The switchgear of a rail cart sits in a steel drawer, and this is its face. Datum is the middle of the drawer's lower edge, and right is as seen from inside the drawer. The drawer behind is 600 wide and 230 high. It passes an opening in the cart's end plate that runs 330 to each side, from 2 below to 240 above, with a notch out to 353 on the right above 150. The face must cover all that and stop the drawer when it shuts. A quarter-turn lock for a 22 mm hole sits at 335 right, 170 up. Twelve devices for 22 mm holes go on it: a lamp 76 across, a main switch 64 square, a keypad 90 x 70, a meter 60 across, an antenna and an emergency stop of 40, and six of up to 30. So does a bow handle with M6 screws 160 apart, to pull 38 kg. Hosed floor, oily hands; 20 a year.

Covering the opening gives the size. At 740 x 265 mm the plate laps the end plate by 40 mm at the sides, 17 beyond the lock's notch, 15.5 below and 7.5 above. That lap is also what stops the drawer.

Flat 3 mm DC01 is stiff enough to push buttons on and thin enough for the devices' nuts. It is cut complete, then powder-coated with the welded drawer.

The lock and the twelve devices all get 22.5 mm holes. Most sit in two rows, 70 and 150 up. The lamp is at 160, above the main switch with 20 mm between them, and the meter is above the keypad with 15. Antenna and service socket go higher, at 200.

The handle's two 6.6 mm holes are centred at 70 up, so the pull is even on both sides of the drawer.

The part in FreeCAD (millimetres):

```python
"""Box front."""

import FreeCAD as App
import Part
from FreeCAD import Vector

SIDES = (-1, 1)
CLEAR = {3: 3.2, 4: 4.5, 5: 5.5, 6: 6.6, 8: 9, 10: 11, 12: 13.5, 16: 17.5, 20: 24}
PANEL_HOLE = 22.5  # IEC 60947-5-1 control devices
BOX_H = 230
FRONT = (740, 265)
FRONT_T = 3
LOCK_AT = (335, 170)
CONTROLS = {"Voltmeter": (215, 150), "Stop button": (120, 150), "Reset button": (50, 150), "Selector": (-20, 150), "Emergency stop": (-100, 150), "Alarm": (-210, 160),
            "Antenna": (165, 200), "Service socket": (15, 200), "Keypad": (215, 70), "Speed dial": (135, 70), "Override key": (-135, 70), "Main switch": (-210, 70)}
HANDLE_PITCH = 160
HANDLE_Z = 70
HANDLE_SCREWS = [(s * HANDLE_PITCH / 2, HANDLE_Z) for s in SIDES]

front = Part.makeBox(FRONT[0], FRONT[1], FRONT_T, Vector(-FRONT[0] / 2, BOX_H / 2 - FRONT[1] / 2, 0))
corners = [e for e in front.Edges if abs(e.CenterOfMass.z - FRONT_T / 2) < 1e-6]
front = front.makeFillet(8, corners)

holes = [Part.makeCylinder(PANEL_HOLE / 2, FRONT_T + 2, Vector(x, y, -1)) for x, y in [*CONTROLS.values(), LOCK_AT]]
holes += [Part.makeCylinder(CLEAR[6] / 2, FRONT_T + 2, Vector(x, y, -1)) for x, y in HANDLE_SCREWS]

result = front.cut(holes)
Part.show(result)
```
